Each leg of a rescue buoy holds a lithium-ion battery, a power board and a speed controller. They need a dry enclosure that leads about 30 W from the cells to a water-cooled aluminium plate at its foot.

With z = 0 on that plate:
- The plate's spigot is 62.6 x 80.6 mm, corners R6.8, 8 high, with an O-ring of 3 mm cord at z = 4.
- Four M4 screws come up through the plate at (±37.5, ±27), outside the sealed room.
- Battery: 60 x 80 x 140 mm, centred at z = 183; four M3 at 42 x 92 through the wall at -y.
- Power board: centred at z = 63; four M3 at 42 x 88 through the same wall.
- A separate cap closes the far end, using the same four corner positions. Its socket and skirt need 15 mm behind the battery.
- Everything enters a round hole of 102 mm, 335 deep.
- 1,000 a year.

The section is the same from end to end and must carry heat lengthwise, which points to an aluminium extrusion, sawn to length. 6063 extrudes to thin walls; anodising protects it.

The bore is 63 x 81 mm, 0.2 mm clear of the spigot all round. With 1.5 mm of wall the outline measures 100 mm across the corners, and passes the 102 mm hole. At 270 mm long it ends 17 mm beyond the battery, which leaves room for cap and socket.

Four screw ports, 6.8 mm across, stand outside the wall and are part of the section. No corner screw opens the room, and both ends use the same ports: tapped M4 for 16 mm at the foot, plain at the cap. The bore's mouth is widened by 1 mm at 30 degrees, so that the O-ring is eased in and not cut. Eight holes of 3.4 mm in one wall take the screws that hold battery and board to it; they need sealing washers.

CAD program (OpenSCAD, mm):

```openscad
// Battery case. z = 0 is its foot, which is faced and stands on the leg plate in
// heat-conducting paste. Battery and power board are screwed to its wall at -y.

$fn = 96;
eps = 0.01;

PLATE_Z = 225;  // the plate's height in the whole buoy; the case's own z starts there
CLEAR_M3 = 3.4;
TAP_DRILL_M4 = 3.3;
CELL_PITCH = 23;
PACK_HOLES = [42, 4 * CELL_PITCH];
CASE_BORE = [63, 81, 7];  // length, width, corner radius
CASE_T = 1.5;
CASE_L = 270;
CASE_LEAD = 1;  // the bore's mouth is wider than the O-ring on the spigot
CASE_LEAD_SLOPE = 30;
CASE_LEAD_L = CASE_LEAD / tan(CASE_LEAD_SLOPE);
PORT_PITCH = [75, 54];
PORT_D = 6.8;
PORT_WEB = 3;
PORT_SLIT = 1.7;
PORT_TAPPED = 16;
PACK_Z = 408;  // the middles of battery and power board, also as heights in the buoy
POWER_Z = 288;
POWER_HOLES = [PACK_HOLES[0], 88];

function corners_of(length, width) =
    [for (x = [-1, 1], y = [-1, 1]) [x * length / 2, y * width / 2]];

// A rounded rectangle of [length, width, radius], made larger all round.
function grown(shape, more) =
    [shape[0] + 2 * more, shape[1] + 2 * more, shape[2] + more];

// The centres of a rounded rectangle's corner arcs.
function arc_centres(shape) =
    corners_of(shape[0] - 2 * shape[2], shape[1] - 2 * shape[2]);

PACK_SCREWS = corners_of(PACK_HOLES[0], PACK_HOLES[1]);
POWER_SCREWS = corners_of(POWER_HOLES[0], POWER_HOLES[1]);
CASE_PORTS = corners_of(PORT_PITCH[0], PORT_PITCH[1]);

module rounded_rectangle(shape) {
    hull()
        for (p = arc_centres(shape))
            translate(p) circle(r = shape[2]);
}

// Four screw ports stand outside the wall, so that no corner screw opens the room.
module case_section() {
    difference() {
        offset(r = -0.5) offset(delta = 0.5) union() {
            rounded_rectangle(grown(CASE_BORE, CASE_T));
            for (y = [-1, 1])
                translate([0, y * PORT_PITCH[1] / 2])
                    square([PORT_PITCH[0], PORT_WEB], center = true);
            for (p = CASE_PORTS)
                translate(p) circle(d = PORT_D);
        }
        for (p = CASE_PORTS)
            translate(p) circle(d = TAP_DRILL_M4);
        for (p = corners_of(PORT_PITCH[0] + PORT_D, PORT_PITCH[1]))
            translate(p) square([PORT_D, PORT_SLIT], center = true);
        rounded_rectangle(CASE_BORE);
    }
}

// The widened mouth of the bore at the foot.
module case_lead() {
    more = eps * tan(CASE_LEAD_SLOPE);
    hull()
        for (p = arc_centres(CASE_BORE))
            translate([p[0], p[1], -eps])
                cylinder(h = CASE_LEAD_L + 2 * eps,
                         r1 = CASE_BORE[2] + CASE_LEAD + more,
                         r2 = CASE_BORE[2] - more);
}

// Screw holes through the wall at -y, around height z.
module wall_holes(z, screws) {
    for (p = screws)
        translate([p[0], -CASE_BORE[1] / 2 + eps, z + p[1]])
            rotate([90, 0, 0])
                cylinder(h = CASE_T + 2 * eps, d = CLEAR_M3);
}

difference() {
    linear_extrude(height = CASE_L) case_section();
    case_lead();
    for (p = CASE_PORTS)
        translate([p[0], p[1], -eps])
            cylinder(h = PORT_TAPPED + eps, d = 4);
    wall_holes(PACK_Z - PLATE_Z, PACK_SCREWS);
    wall_holes(POWER_Z - PLATE_Z, POWER_SCREWS);
}
```
